This is the plate on a robot's wrist to which grippers are bolted. z is the distance from the wrist centre, and angles are about the axis.

Gripper side, face at z = 255:
- a spigot for a Ø40 bore, 5 high
- M10 on Ø100 at 30°, 60°, 90° and every 120° on; M10 on Ø126 at 0°, 120°, 240°
- six M8 on Ø58 from 0°
- Ø8 dowel holes on Ø100 at 105° and 255°.

Reducer side: the output is Ø147.9 with its face at z = 231, twelve M8 threads on Ø130 from 15°, and a Ø6 dowel 44 mm out at 0°. The reducer's fixed case ends at z = 226. A fixed ring surrounds the flange, Ø168 inside up to z = 227 and Ø173 from there to 251. In its end face the ring has a Ø4 reamed hole, 94 mm out at 90°. The flange needs one like it in the gripper's face, 78 mm out at 90°, as a two-pin gauge enters both to set the axis to zero.

Loads: 200 kg, 2,156 N m tilting and 750 N m about the axis. Grippers are changed often, in oily air. 120 a year.

Grippers will be screwed on and off for years, so the threads decide the material: C45, turned from bar, drilled on the mill and zinc plated against the oily air.

A recess of Ø148, 3 deep, slips over the reducer's output and centres the flange, and the dowel clocks it. The body is Ø170, which leaves 1.5 mm to the fixed ring. Its skirt ends at z = 228, 2 mm short of the case.

The plate is 24 thick. That lets the twelve M8 heads sink below the gripper's face with 15 mm still under them. It also lets the gripper's threads be 15 deep and stay blind.

Tilting loads the worst screw with 4 × 2,156 / (12 × 0.13) = 5.5 kN, well inside the preload of a high-strength M8. The face stands 4 mm proud of the ring, so a gripper wider than the flange still clears it.

The part in CadQuery (millimetres):

```python
"""Tool flange."""

import math
import cadquery as cq

HAND_LENGTH = 255
LEAD_IN = 0.5
SLIP = 0.04


def polar(radius, angle, centre=(0, 0)):
    return centre[0] + radius * math.cos(math.radians(angle)), centre[1] + radius * math.sin(math.radians(angle))


def ring(diameter, count, start=0, centre=(0, 0)):
    return [polar(diameter / 2, start + 360 * k / count, centre) for k in range(count)]


def zero_hole(body, point):
    # Each joint has a reamed hole in both of its links; a two-pin gauge enters them at the joint's zero, where its encoder is set
    return body.pushPoints([point]).cboreHole(3.8, 4, 5, 7)


SMALL_DOWEL = (6, 20)
TWIST_FACE = 231
TWIST_OUT_BOLTS = ring(130, 12, 15)
FLANGE_DOWEL_AT = (44, 0)  # clocks the tool flange

spigot = 20 - SLIP / 2
outside = [
    (80 - LEAD_IN, 228), (80, 228 + LEAD_IN), (80, 232),
    (85 - LEAD_IN, 232), (85, 232 + LEAD_IN), (85, HAND_LENGTH - LEAD_IN), (85 - LEAD_IN, HAND_LENGTH),
    (spigot, HAND_LENGTH), (spigot, HAND_LENGTH + 5 - LEAD_IN), (spigot - LEAD_IN, HAND_LENGTH + 5), (0, HAND_LENGTH + 5),
]
inside = [
    (0, 233), (20, 233), (20, TWIST_FACE + LEAD_IN), (20 + LEAD_IN, TWIST_FACE),
    (74, TWIST_FACE), (74, 228 + LEAD_IN), (74 + LEAD_IN, 228),
]
piece = cq.Workplane("XZ").polyline(outside + inside).close().revolve(360, (0, 0, 0), (0, 1, 0))

# Holes in the tool face: bolts, M10 and M8 threads, reamed dowel holes
piece = (
    piece.copyWorkplane(cq.Workplane("XY", origin=(0, 0, HAND_LENGTH)))
    .pushPoints(TWIST_OUT_BOLTS)
    .cboreHole(9, 14, 9)
    .pushPoints([polar(50, a + b) for a in (0, 120, 240) for b in (30, 60, 90)] + ring(126, 3))
    .cboreHole(8.5, 10, 15, 19.5)
    .pushPoints(ring(58, 6))
    .cboreHole(6.8, 8, 15, 18.75)
    .pushPoints([polar(50, 105), polar(50, 255)])
    .cboreHole(7.8, 8, 8, 10)
)
piece = zero_hole(piece, (0, 78))

# Dowel hole in the back
dowel_depth = SMALL_DOWEL[1] / 2 + 1
result = (
    piece.copyWorkplane(cq.Workplane(cq.Plane((0, 0, TWIST_FACE), (1, 0, 0), (0, 0, -1))))
    .pushPoints([FLANGE_DOWEL_AT])
    .cboreHole(SMALL_DOWEL[0] - 0.2, SMALL_DOWEL[0], dowel_depth, dowel_depth + 2)
)
```
